This plate carries one gearmotor beside a chain-driven wheel, and closes the inner side of the chain's case. Two per vehicle, 120 a year.

Datum: the wheel axle's centre, on the end face of a steel axle block; x toward the motor, z up.
- Axle: 20 mm, passing through. Block: M6 threads at x ±16, z −18 and +30.
- Motor: centre at x 100, z 17.5; 90 mm square, 40 mm boss, M6 holes on a 104 mm circle at 45 degrees. The hole nearest the axle and floor is hidden by the chain.
- Chain: 06B, 44 links, 27 teeth on the axle, 18 on the motor, 24 mm out from the block. It must be tensioned through nearly 3 % of wear.
- Turning screw heads pass 16.3 mm out from the block.
- A thin band wraps the plate's edge; a guard is screwed down into that edge above the motor, with two M4 screws 30 mm apart.
- Floor at z −62, yoke at z +67.

Peak chain pull: 270 N.

The chain is 419 mm long, so 3 % of wear needs about 6 mm more between centres. I let the motor slide: the boss and three screw holes are slots that allow 6 mm away from the wheel and 1 mm toward it, for fitting the chain. The fourth screw is left out, since no tool reaches it.

The plate is 10 mm 6061-T6, laser-cut, then reamed for the axle and milled. That thickness takes M4 threads in its upper edge and 5 mm counterbores for the block's screws. Unsunk, their 6 mm heads would leave about 0.3 mm to the screw heads that turn past.

The outline follows the chain, 202 mm long, with 45 mm radii round the large sprocket and 12 mm ones at the knees, so that the band lies snug. It drops to about 12 mm above the floor beside the wheel, which the sprocket's size demands. Tumbling breaks the edges.

The model, in FreeCAD:

```python
"""Motor plate. Carries the motor, and is the inner wall of the chain case.
Drawn lying flat from the axle's centre: x toward the motor, y up (the brief's z), and z out from the block's face."""

import math
import FreeCAD as App
import Part
from FreeCAD import Vector


def sin(deg):
    return math.sin(math.radians(deg))


def cos(deg):
    return math.cos(math.radians(deg))


def tan(deg):
    return math.tan(math.radians(deg))


CLEAR = {3: 3.4, 4: 4.5, 5: 5.5, 6: 6.6, 8: 9}  # clearance holes, ISO 273 medium
PITCH = {3: 0.5, 4: 0.7, 5: 0.8, 6: 1, 8: 1.25, 10: 1.5}
LEAD = 0.5
WHEEL_D = 125
AXLE_Z = WHEEL_D / 2
AXLE_D = 20
BLOCK_UNDER = 34
BLOCK_SCREWS = [(x, y) for x in (-16, 16) for y in (-18, 30)]
CHEEK_T, CHEEK_TOP, CHEEK_PAST = 10, 126, 53
SLACK, TAKE_UP = 1, 6  # the motor slides so far toward the wheel and away from it, for 3 % of wear in the chain
CHAIN_PITCH = 9.525
CHAIN_LINKS = 44
WHEEL_TEETH = 27
MOTOR_TEETH = 18
MOTOR_RISE = 17.5
MOTOR_BOSS = 40
MOTOR_PCD = 104
MOTOR_SCREW_ANGLES = (-45, 45, 135)  # the frame's fourth hole lies behind the chain, and stays empty
GUARD_SCREWS = 30
BAND_REAR = 49
BAND_R = 45
BAND_LEAN = 16
BAND_KNEES = (78, 48)
BAND_KNEE_R = 12


def pitch_radius(teeth):
    return CHAIN_PITCH / 2 / sin(180 / teeth)


def chain_centres():
    """The distance between the sprockets at which the chain closes, and the angle of its runs."""
    centres = 100
    for _ in range(20):
        lean = math.degrees(math.asin((pitch_radius(WHEEL_TEETH) - pitch_radius(MOTOR_TEETH)) / centres))
        centres = (CHAIN_LINKS - WHEEL_TEETH * (0.5 + lean / 180) - MOTOR_TEETH * (0.5 - lean / 180)) * CHAIN_PITCH / 2 / cos(lean)
    return centres, lean


CENTRES, CHAIN_LEAN = chain_centres()
CHAIN_TILT = math.degrees(math.asin(MOTOR_RISE / CENTRES))
MOTOR_X = CENTRES * cos(CHAIN_TILT)
MOTOR_HOLES = [(MOTOR_PCD / 2 * cos(angle), MOTOR_PCD / 2 * sin(angle)) for angle in MOTOR_SCREW_ANGLES]


def tapped(m, depth):
    """A blind thread below z = 0, with three pitches of core hole and the drill's point under it."""
    core, floor = m - PITCH[m], depth + 3 * PITCH[m]
    point = core / 2 / tan(70)
    thread = Part.makeCylinder(m / 2, depth, Vector(0, 0, -depth))
    drill = Part.makeCylinder(core / 2, floor, Vector(0, 0, -floor))
    tip = Part.makeCone(0, core / 2, point, Vector(0, 0, -floor - point))
    return thread.multiFuse([drill, tip]).removeSplitter()


def chain_case(end, play=0):
    """Corners round the chain, from the motor's end below to the motor's end above; `play` is the band's gap round the plate, with none along the top."""
    rear, knees = -BAND_REAR - play, [(BAND_KNEES[0], BLOCK_UNDER - AXLE_Z - play), (BAND_KNEES[1] - play / tan(BAND_LEAN), CHEEK_TOP - AXLE_Z)]
    lower, upper = [[(end, y), (x, y), (rear, y - (x - rear) * tan(BAND_LEAN))] for x, y in knees]
    return lower + upper[::-1]


def rounded(corners, radii):
    """A closed wire through the corners, each rounded to its radius."""
    points = [Vector(x, y, 0) for x, y in corners]
    arcs = []
    for i, (corner, radius) in enumerate(zip(points, radii)):
        back = (points[i - 1] - corner).normalize()
        ahead = (points[(i + 1) % len(points)] - corner).normalize()
        half = back.getAngle(ahead) / 2
        inward = (back + ahead).normalize()
        reach = radius / math.tan(half)
        start, end = corner + back * reach, corner + ahead * reach
        middle = corner + inward * (radius / math.sin(half) - radius)
        arcs.append((start, middle, end))
    edges = []
    for i, (start, middle, end) in enumerate(arcs):
        edges.append(Part.Arc(start, middle, end).toShape())
        edges.append(Part.LineSegment(end, arcs[(i + 1) % len(arcs)][0]).toShape())
    return Part.Wire(edges)


def slot(x, y, travel, width):
    """A slot along x through the plate, centred on (x, y)."""
    left, right, r = x - travel / 2, x + travel / 2, width / 2
    a, b = Vector(left, y - r, 0), Vector(right, y - r, 0)
    c, d = Vector(right, y + r, 0), Vector(left, y + r, 0)
    wire = Part.Wire([
        Part.LineSegment(a, b).toShape(),
        Part.Arc(b, Vector(right + r, y, 0), c).toShape(),
        Part.LineSegment(c, d).toShape(),
        Part.Arc(d, Vector(left - r, y, 0), a).toShape(),
    ])
    return Part.Face(wire).extrude(Vector(0, 0, CHEEK_T))


high, corners = CHEEK_TOP - AXLE_Z, chain_case(MOTOR_X + CHEEK_PAST)
outline = rounded(corners[::-1], [4, BAND_KNEE_R, BAND_R, BAND_R, BAND_KNEE_R, 4])
plate = Part.Face(outline).extrude(Vector(0, 0, CHEEK_T))

# the motor slides in these slots to tension the chain
slot_x = MOTOR_X + (TAKE_UP - SLACK) / 2
cuts = [slot(slot_x, MOTOR_RISE, SLACK + TAKE_UP, MOTOR_BOSS + 0.5)]
for x, y in MOTOR_HOLES:
    cuts.append(slot(slot_x + x, MOTOR_RISE + y, SLACK + TAKE_UP, CLEAR[6]))

# axle hole, with a lead at both faces
cuts.append(Part.makeCylinder(AXLE_D / 2, CHEEK_T))
cuts.append(Part.makeCone(AXLE_D / 2 + LEAD, AXLE_D / 2, LEAD))
cuts.append(Part.makeCone(AXLE_D / 2, AXLE_D / 2 + LEAD, LEAD, Vector(0, 0, CHEEK_T - LEAD)))

# counterbored screws into the block
for x, y in BLOCK_SCREWS:
    cuts.append(Part.makeCylinder(CLEAR[6] / 2, CHEEK_T, Vector(x, y, 0)))
    cuts.append(Part.makeCylinder(5.5, CHEEK_T / 2, Vector(x, y, CHEEK_T / 2)))

# guard screws, down into the top edge
for s in (-1, 1):
    hole = tapped(4, 10)
    hole.Placement = App.Placement(Vector(MOTOR_X + s * GUARD_SCREWS / 2, high, CHEEK_T / 2), App.Rotation(Vector(1, 0, 0), -90))
    cuts.append(hole)

for tool in cuts:
    plate = plate.cut(tool)

result = plate
Part.show(result)
```
